- Carries a small air cylinder beside a roller conveyor. The cylinder presses on the second carton in the queue while a robot lifts the first.
- Datum: the lower of two M6 threads in the conveyor's side plate; the other is 22 mm above it. The side plate's top edge is 37 mm above the datum.
- The cylinder's axis is square to the side plate, 68 mm above the datum and 22 mm further from the conveyor's stop. It has an M22 nose with a 28 mm shoulder, and a nut 27 mm across flats.
- Push: 25 mm bore at 1.5 bar, so 74 N, some thousands of times a day.
- Dry, dusty hall. One per station, 300 stations a year.

The nut has to sit above the side plate's edge, so the piece is a flat plate that rises past it and steps sideways to the cylinder.

I cut it from 6 mm S235 and zinc plate it. It needs no bend and no thread: two 6.6 mm holes for the M6 screws and one of 22.5 for the nose. The stem is 40 mm wide. The head is 62 x 40 mm and leaves 8.75 mm of steel beside the large hole, enough for the nut to bear on all round.

The push bends the plate about its upper screw: 74 x 46 = 3,400 N mm. Across that hole the section modulus is (40 - 6.6) x 6² / 6 = 200 mm³, so the stress is 17 MPa, low enough for endless strokes.

All corners have a radius of 8 mm, including the inner one where stem and head meet.

The part in FreeCAD (millimetres):

```python
"""Gate plate. x runs away from the conveyor's stop and y up from the floor: the datum, the lower M6 thread, is at x = 0, y = 728. z = 0 lies on the side plate."""

import FreeCAD as App
import Part
from FreeCAD import Vector

CLEAR = {2.5: 2.9, 3: 3.4, 4: 4.5, 5: 5.5, 6: 6.6, 8: 9.0}
PANEL_HOLE = 22.5
SIDE_THICK = 6
BRACKET_BOLTS = (728, 750)
GATE_Z = 796
GATE_SHIFT = 22

width, low = 40, BRACKET_BOLTS[0] - 12
left, right = -width / 2, width / 2
bottom, top = GATE_Z - width / 2, GATE_Z + width / 2

outline = Part.makePolygon([
    Vector(left, low, 0),
    Vector(right, low, 0),
    Vector(right, bottom, 0),
    Vector(right + GATE_SHIFT, bottom, 0),
    Vector(right + GATE_SHIFT, top, 0),
    Vector(left, top, 0),
    Vector(left, low, 0),
])
plate = Part.Face(outline).extrude(Vector(0, 0, SIDE_THICK))
plate = plate.makeFillet(8, [e for e in plate.Edges if e.BoundBox.ZLength > SIDE_THICK / 2])

holes = [Part.makeCylinder(CLEAR[6] / 2, SIDE_THICK, Vector(0, z, 0)) for z in BRACKET_BOLTS]
holes.append(Part.makeCylinder(PANEL_HOLE / 2, SIDE_THICK, Vector(GATE_SHIFT, GATE_Z, 0)))
plate = plate.cut(holes)

result = plate
Part.show(result)
```
